This plate is the visible frame of a clock's window. The glass, its bezel and the bezel screws are built up on it, and the finished unit is then fixed to the case.

From the clock's axis:
- An octagonal bead of 3 mm wire, 203 mm across flats outside and bent to a 4.5 mm centreline radius, is fixed on the front face, flush with the plate's edge. Two flats are level.
- Bezel: eight M5 screws on a 152 mm circle, the first 22.5 degrees from upright. Each pulls 2 kN against a nut 8 mm across flats behind the plate. A metal ring bears opposite, on the front.
- The foam under the glass has a 140 mm bore.
- Case panel behind: 168 mm opening, and four M6 screws at 86.8 mm sideways and 36.0 mm up and down.

Room air, some dust. We need 2,000 a year.

The plate must stay flat while a wire is tacked round its edge, and take 2 kN at each of eight screws. I use 2 mm DC01 steel, cut by laser and painted after welding.

Under an M5 nut the bearing face is about 26 mm², so 2 kN gives some 75 MPa, below the steel's yield. The ring bears opposite the nuts, so the screws clamp the plate and hardly bend it.

The outline is 203 mm across flats. Its corners have a 6 mm radius: the bead's 4.5 mm centreline plus half the wire, so the edges run flush.

The opening is 140 mm, matching the foam's bore. That leaves 3.25 mm of metal between it and each 5.5 mm screw hole. The M6 screws get 6.4 mm holes, enough play for all four to enter the case panel.

The model, in FreeCAD:

```python
"""Octagon plate."""

from math import cos, radians, sin
import FreeCAD as App
import Part
from FreeCAD import Vector

size = 203
plate_t = 2
sides = 8
half_side = 180 / sides  # the screws stand toward the octagon's corners
rim_d, rim_bend = 3, 4.5
opening = 140
bezel_circle = 152
m5_clear = 5.5
m6_clear = 6.4
plate_circle = 188
plate_screw_x, plate_screw_up = plate_circle / 2 * cos(radians(half_side)), plate_circle / 2 * sin(radians(half_side))

corner_r = size / 2 / cos(radians(half_side))
corner_angles = [radians(half_side * (2 * i + 1)) for i in range(sides)]

corners = [Vector(corner_r * cos(a), corner_r * sin(a), 0) for a in corner_angles]
outline = Part.makePolygon(corners + corners[:1])
plate = Part.Face(outline).extrude(Vector(0, 0, plate_t))
upright_edges = [e for e in plate.Edges if e.BoundBox.ZLength > plate_t / 2]
plate = plate.makeFillet(rim_bend + rim_d / 2, upright_edges)

holes = [Part.makeCylinder(opening / 2, plate_t)]
for x in (-plate_screw_x, plate_screw_x):
    for y in (-plate_screw_up, plate_screw_up):
        holes.append(Part.makeCylinder(m6_clear / 2, plate_t, Vector(x, y, 0)))
for a in corner_angles:
    center = Vector(bezel_circle / 2 * cos(a), bezel_circle / 2 * sin(a), 0)
    holes.append(Part.makeCylinder(m5_clear / 2, plate_t, center))

result = plate.cut(Part.makeCompound(holes))
Part.show(result)
```
